Design the outboard half of the left wheel arm's gear case. Datum: wheel axis at the joint plane; x forward, y up, o outboard.

- Inboard half: radius 17 round axle and pivot (x 52.2); lip 1 high, 1.1 inside the outline; 2.2 mm screws at (4, 20), (38, 20), (26, −20).
- Gear pins, 2 mm: x 17.4 and 34.8, to o 8. Their gears end at o 5.9 and 1.8; largest radius 14.2. The axle's own gear, just as large, ends at o 5.9.
- Axle bush 5 x 8 x 8, from o 6.2.
- Pivot bearing: 8.2 bore, o 9 to 11.
- A spring at (52.2, 31.5), o 1.5, pulls 9.1 N rearward.
- Room: to o 9, and y 23.3 but for the arm's upper stop (x 21, y 17) and a slot at the spring, o −0.7 to 3.7; the wheel is hollow round the bush. When the robot is lifted, the arm drops 25° about the pivot, until the slot's rear end, x 36.7, stops the part that holds the spring.

One wheel may carry 22 N at o 17.2. Greased inside, dusty outside. 100,000 a year.

The wheel's load acts outside the bush, so stiffness counts. I mould it in 30% glass-filled nylon with 2 mm walls, 8.2 mm deep. Inside, it clears the gears by 0.7 mm round their rims, and the axle gear's face by 0.3 mm.

The bush is pressed into a collar 11.8 mm across that runs out to o 14.2, so its full 8 mm is held. The pivot is an 8 mm stub, 5 mm long and cored from inside to keep its wall even. A low shoulder round it limits side play in the housing.

Bosses of 5 mm support the gear pins' free ends and stop 0.15 mm short of the gears.

The spring's horn is 3 mm thick and 7 mm deep. Its hole is 14.5 mm above the case, so the root sees 9.1 x 14.5 = 132 N mm, or about 5 MPa. When the robot is lifted, the horn also stops the arm against the slot's end. At rest there, that push opposes the spring's pull, so the root sees less. The blow is another matter: when a wheel is pressed up and let go, the spring shortens by 13.3 mm and gives the arm up to 9.1 x 13.3 = 121 N mm. Stopped within 1 mm, that averages 121 N, 12 mm up the horn: 1,450 N mm at the root, or about 60 MPa, and more at its peak. The root's corners are sharp as drawn; they must get a radius of 0.5 mm, and whether the horn then bears repeated snaps is still to be tested on moulded parts.

A step in the rim takes the other half's lip. The case's flat top lands on the arm's stop. The mould needs no slides.

The model, in FreeCAD:

```python
"""Left gear cover. It's drawn as the right one, with z outboard, and mirrored at the end: in the result x is forward, y is up and outboard is -z."""

import math
import FreeCAD as App
import Part
from FreeCAD import Vector

WALL = 2
DRAFT = 1
DEEP_DRAFT = 0.6
CORNER = 0.8  # inside radius between walls
SMALL_PILOT = 1.7
PIN_D = 2
MODULE = 0.6
PINION_TEETH = 12
WHEEL_TEETH = 46
FACE = 3.6
STAGE = MODULE * (PINION_TEETH + WHEEL_TEETH) / 2
ARM_LENGTH = 3 * STAGE
CASE_HALF = 8.2
CASE_R = 17
CASE_INSIDE = CASE_HALF - WALL
GEAR_PLANES = (-5.9, -1.8, 2.3)
CASE_EARS = [(4, 20), (38, 20), (26, -20)]
HORN_R = 31.5
HORN_WIDTH = 7
STUB_D = 8
HORN_HOLE = 2.4


def ear(at, angle, length, width, height, draft=DRAFT):
    """A lug that is round about a screw and runs toward the wall that carries it. It has its full size at z = 0 and narrows upward by the draft."""
    low = width / 2
    high = low - height * math.tan(math.radians(draft))
    end = Part.makeCone(low, high, height, Vector(0, 0, 0), Vector(0, 0, 1), 180)
    end.rotate(Vector(0, 0, 0), Vector(0, 0, 1), 90)
    section = Part.makePolygon([
        Vector(0, -low, 0), Vector(0, low, 0),
        Vector(0, high, height), Vector(0, -high, height), Vector(0, -low, 0),
    ])
    lug = end.fuse(Part.Face(section).extrude(Vector(length, 0, 0))).removeSplitter()
    place = App.Placement(Vector(at[0], at[1], 0), App.Rotation(Vector(0, 0, 1), angle))
    return lug.transformed(place.toMatrix())


def peg(at, diameter, z0, z1, draft=0):
    base, way = Vector(at[0], at[1], z0), Vector(0, 0, z1 - z0)
    height, radius = abs(z1 - z0), diameter / 2
    if draft:
        return Part.makeCone(radius, radius - height * math.tan(math.radians(draft)), height, base, way)
    return Part.makeCylinder(radius, height, base, way)


def bosses(points, diameter, z0, z1, draft=DEEP_DRAFT):
    return [peg(at, diameter, z0, z1, draft) for at in points]


def holes(points, diameter, z0, z1, draft=None):
    """Cored from z0; deep ones taper, unless they are fits."""
    draft = DEEP_DRAFT * (abs(z1 - z0) > 3) if draft is None else draft
    return [peg(at, diameter, z0, z1, draft) for at in points]


def lead_in(points, diameter, z, way, size=0.3):
    """A chamfer at the mouth of holes that run from z along way."""
    return holes(points, diameter + 2 * size, z, z + way * (size + 0.05), 45)


GEAR_PINS = [(2 * STAGE, 0), (STAGE, 0)]
PIVOT = (ARM_LENGTH, 0)
OUTER_BUSH = (5, 8, 8)


def case_body(inset, height, draft=DRAFT):
    """The case's outline, made of two lugs that meet halfway."""
    width = 2 * (CASE_R - inset)
    rear = ear((0, 0), 0, ARM_LENGTH / 2, width, height, draft)
    front = ear(PIVOT, 180, ARM_LENGTH / 2, width, height, draft)
    return rear.fuse(front).removeSplitter()


def case_ears():
    return [ear((x, y), -math.copysign(90, y), 4, 5, CASE_HALF - 1) for x, y in CASE_EARS]


def make_right_gear_cover():
    """The outboard half, with the pivot's stub, the axle's main bush and the spring's horn."""
    horn = ear((ARM_LENGTH, HORN_R), -90, HORN_R - 10, HORN_WIDTH, 3)
    part = case_body(0, CASE_HALF).multiFuse(case_ears() + [horn]).removeSplitter()

    pocket = case_body(WALL, CASE_INSIDE, DEEP_DRAFT)
    floor_edges = [e for e in pocket.Edges if e.CenterOfMass.z > CASE_INSIDE - 0.01]
    part = part.cut(pocket.makeFillet(CORNER, floor_edges))
    part = part.cut(case_body(1, 1.1))

    added = bosses([PIVOT], STUB_D + 4, CASE_HALF, CASE_HALF + 0.55, 0)
    added += bosses([PIVOT], STUB_D, CASE_HALF, CASE_HALF + 5)
    for at, plane in zip(GEAR_PINS, GEAR_PLANES):
        added += bosses([at], 5, CASE_INSIDE, plane + 2 * FACE + 0.65)
    added += bosses([(0, 0)], OUTER_BUSH[1] + 3.8, CASE_HALF, CASE_INSIDE + OUTER_BUSH[2])
    part = part.multiFuse(added).removeSplitter()

    cores = holes([PIVOT], STUB_D - 3.6, CASE_INSIDE, CASE_HALF + 3.4)
    cores += holes([(0, 0)], OUTER_BUSH[1] - 0.05, CASE_INSIDE, CASE_INSIDE + OUTER_BUSH[2], 0)
    cores += lead_in([(0, 0)], OUTER_BUSH[1], CASE_INSIDE, 1)
    cores += holes(GEAR_PINS, PIN_D + 0.05, 0, CASE_HALF, 0)
    for at, plane in zip(GEAR_PINS, GEAR_PLANES):
        cores += lead_in([at], PIN_D, plane + 2 * FACE + 0.65, 1)
    cores += holes(CASE_EARS, SMALL_PILOT, 0, CASE_HALF - 1)
    cores += holes([(ARM_LENGTH, HORN_R)], HORN_HOLE, 0, 3)
    for core in cores:
        part = part.cut(core)
    return part.removeSplitter()


result = make_right_gear_cover().mirror(Vector(0, 0, 0), Vector(0, 0, 1))
Part.show(result)
```
